A six-pole mains terminal strip needs a support near each end of a power backplane, between a sheet floor and a sheet cover 87 mm above it. Dimensions in mm.
1. Strip: 31 wide, 82.7 high, faces the rear. M4 screws every 14.5 on its centre line, which stands above the floor screw. Wires enter from both sides. Leave 8 for markings on the outboard side; they are on a plastic marker strip, 38 wide, 77 high and 0.5 thick, that lies under the terminal strip.
2. Floor and cover each have one M4 clearance hole and, 23.7 forward of it, an 8 x 2 slot.
3. At the left end the floor's slot is 20.8 outboard of the hole and the cover's 12.2 inboard. At the right end it is the reverse: floor 12.2 inboard, cover 20.8 outboard.
4. The installer leans on the strip with 50 N, cover on.
5. It must be earthed through its screws.
6. 4,000 a year; one version for both ends is preferred.

The slots at one end are those of the other turned upside down, so one bracket can serve both: at the other end it is turned upside down too. I fold a C from 1.6 mm DC01 steel: a web 40 x 87 mm and two flanges 30 mm deep. Its sides stay open for the wires.

A lug, 7 mm wide and 2 mm long, continues the web at two opposite corners and enters the floor's or cover's slot. With the screw 23.7 mm behind it, it stops the bracket from turning. The reliefs beside the lugs keep them out of the bends.

The strip's line is 4.3 mm off the web's middle, which leaves 8.8 mm for markings. The strip is 2.1 mm taller than the flat between the bends. The marker strip under it lifts its ends clear of them, but only by 0.1 mm, so the bends' inside radius must not exceed 1.7 mm. All threads are extruded collars: five in the web and one in each flange.

50 N at mid-height bends the web with 50 x 87 / 4 = 1,090 N mm. Across a 4 mm hole that makes 71 MPa, which mild steel carries easily. Zinc plating allows the earth bond.

The model, in CadQuery:

```python
"""Terminal bracket. Origin in the middle of the web's front face. Turned upside down, it serves the other end."""

import cadquery as cq

SHEET, BEND_R, RELIEF, CORNER = 1.6, 1.6, 1.6, 2
KNEE = SHEET + BEND_R
THREAD = 4
COLLAR_H = 1.3
RELIEF_DEPTH = KNEE + 1
BRACKET_W, BRACKET_H, BRACKET_DEPTH = 40, 87, 30
LUG_W, LUG_H, LUG_GAP = 7, 2, 6.5           # locating lugs, lanced out of the flanges
STRIP_OFFSET, FLANGE_HOLE = 4.3, 24.5
POLE = 14.5
FIXING_Y = [(2 - i) * POLE for i in range(5)]


def bent(width, height, depth, radius):
    """Block with its top at the workplane, rounded along the two bends."""
    return (
        cq.Workplane("XY", origin=(0, 0, -depth))
        .box(width, height, depth, centered=(True, True, False))
        .edges("|X and >Z")
        .fillet(radius)
    )


w, h = BRACKET_W / 2, BRACKET_H / 2
inside = bent(BRACKET_W, BRACKET_H - 2 * SHEET, BRACKET_DEPTH, BEND_R).translate((0, 0, -SHEET))
bracket = (
    bent(BRACKET_W, BRACKET_H, BRACKET_DEPTH, KNEE)
    .cut(inside)
    .edges("|Y and <Z")
    .chamfer(CORNER)
)

relief = cq.Workplane("XY", origin=(w - LUG_W - RELIEF, h - RELIEF_DEPTH, -LUG_GAP)).box(
    LUG_W + RELIEF, RELIEF_DEPTH, LUG_GAP, centered=False
)
lug = cq.Workplane("XY", origin=(w - LUG_W, h - RELIEF_DEPTH, -SHEET)).box(
    LUG_W, RELIEF_DEPTH + LUG_H, SHEET, centered=False
)
for a in (0, 180):
    bracket = bracket.cut(relief.rotate((0, 0, 0), (0, 0, 1), a))
    bracket = bracket.union(lug.rotate((0, 0, 0), (0, 0, 1), a))

fixings = [
    (cq.Workplane("XY", origin=(STRIP_OFFSET, 0, -SHEET)), [(0, y) for y in FIXING_Y]),
    (cq.Workplane("XZ", origin=(STRIP_OFFSET, h, -FLANGE_HOLE)), [(0, 0)]),
    (cq.Workplane("ZX", origin=(STRIP_OFFSET, -h, -FLANGE_HOLE)), [(0, 0)]),
]
for plane, points in fixings:
    collars = plane.pushPoints(points).circle((THREAD + SHEET) / 2).extrude(SHEET + COLLAR_H)
    holes = plane.pushPoints(points).circle(THREAD / 2).extrude(SHEET + COLLAR_H)
    bracket = bracket.union(collars).cut(holes)

result = bracket
```
